A telescopic fork turns on a crossed-roller ring that hangs under a lift platform. The platform is 6.35 mm steel plate, too thin and uneven to hold the ring true. Design what goes between them.

- Ring: 165 mm outside, 22 high. Its outer race takes ten M5 x 25 screws from below on a 148 mm circle, their heads sunk so that 8.4 mm of thread stands out above its top face. It needs a flat face and a close fit on its outside.
- The inner race, up to 120 mm across at its face, and a 112 mm hub above it turn freely through the middle.
- The platform has a 134 mm hole on the same axis and may be drilled for screws.
- Two beams under the platform stand 194.6 mm apart, centred on the axis.
- Load: about 240 N m of tilt, the run-out fork's own weight included, and about 650 N down.
- A gear on the ring meshes with a pinion on the platform, so the axis must stay put.
- 60 a year.

The ring runs only as true as its seat, so face and bore must be cut together. That makes it a turned part, in C45, blackened and left bare so that no paint lies under the ring.

It is a disc 192 mm across, which clears the beams by 1.3 mm a side, and 12 mm thick. Disc alone against plate, that is (12/6.35)^3 = 6.7 times as stiff. A 14 mm skirt below adds more and holds the ring's outside in a bore of 165.02 mm. Both surfaces come from one chucking.

The 124 mm bore clears race and hub. A 3 mm high pilot of 133.6 mm finds the platform's hole within 0.2 mm, and the screws then hold the axis for the gears. The ten M5 threads go through the disc. Eight blind M6 threads on a 178 mm circle lie over the skirt, where there is depth for 12 mm of thread; the tilt pulls the worst of them with about 670 N.

CAD program (build123d, mm):

```python
"""Ring seat. The slewing ring's housing: face and bore, H7, are turned in one chucking, and it is twenty times as stiff as the plate that it hangs from."""

import math
from build123d import *

PITCH = {3: 0.5, 4: 0.7, 5: 0.8, 6: 1, 8: 1.25, 10: 1.5}
SLIP = 0.02
UP = (0, 0, 1)
RING_D = 165
RING_OUTER_SCREWS = 148
RING_SCREWS = 10
RING_SEAT_D, RING_SEAT_BORE, RING_SEAT_THICK, RING_SEAT_SKIRT, RING_SEAT_PILOT, RING_SEAT_SCREWS = 192, 124, 12, 14, 134, (178, 8)


def at(point, way=UP, x_way=None):
    """A place with its z axis along way."""
    return Location(Plane(origin=point, x_dir=x_way, z_dir=way))


def circle(d, count=4, z=0, x=0, y=0, angles=None):
    """Points on a bolt circle, half a step off the x axis."""
    angles = angles or [(k + 0.5) * 360 / count for k in range(count)]
    return [(x + d / 2 * math.cos(math.radians(a)), y + d / 2 * math.sin(math.radians(a)), z) for a in angles]


def holes(d, points, deep, way=UP):
    """Holes that start at the points, in a face that looks along way."""
    with Locations(*(at(p, way) for p in points)):
        Cylinder(d / 2, deep, align=(Align.CENTER, Align.CENTER, Align.MAX), mode=Mode.SUBTRACT)


def blind_threads(size, points, deep, way=UP):
    """Blind tapped holes, drilled two pitches deeper than the thread."""
    holes(size, points, deep, way)
    holes(size - PITCH[size], points, deep + 2 * PITCH[size], way)


def outline(plane, points, radius=0):
    """A closed outline of straight lines, its corners rounded."""
    with BuildSketch(plane) as sketch:
        with BuildLine():
            Polyline(*points, close=True)
        make_face()
        if radius:
            fillet(sketch.vertices(), radius)
    return sketch.sketch


def turned(profile, mode=Mode.ADD):
    """Revolves (radius, z) points about z."""
    revolve(outline(Plane.XZ, profile), Axis.Z, mode=mode)


RING_FIT, SEAT_RIM, SEAT_PILOT, SKIRT_END = (RING_D + SLIP) / 2, RING_SEAT_D / 2, RING_SEAT_PILOT / 2 - 0.2, -RING_SEAT_THICK - RING_SEAT_SKIRT
RING_SEAT_PROFILE = [(RING_SEAT_BORE / 2, -RING_SEAT_THICK), (RING_FIT, -RING_SEAT_THICK), (RING_FIT, SKIRT_END + 1), (RING_FIT + 1, SKIRT_END), (SEAT_RIM - 0.5, SKIRT_END),
                     (SEAT_RIM, SKIRT_END + 0.5), (SEAT_RIM, -0.5), (SEAT_RIM - 0.5, 0), (SEAT_PILOT, 0), (SEAT_PILOT, 2.5), (SEAT_PILOT - 0.5, 3), (RING_SEAT_BORE / 2, 3)]

with BuildPart() as part:
    turned(RING_SEAT_PROFILE)
    holes(5, circle(RING_OUTER_SCREWS, RING_SCREWS), RING_SEAT_THICK)
    blind_threads(6, circle(*RING_SEAT_SCREWS), 12)

result = part.part
```
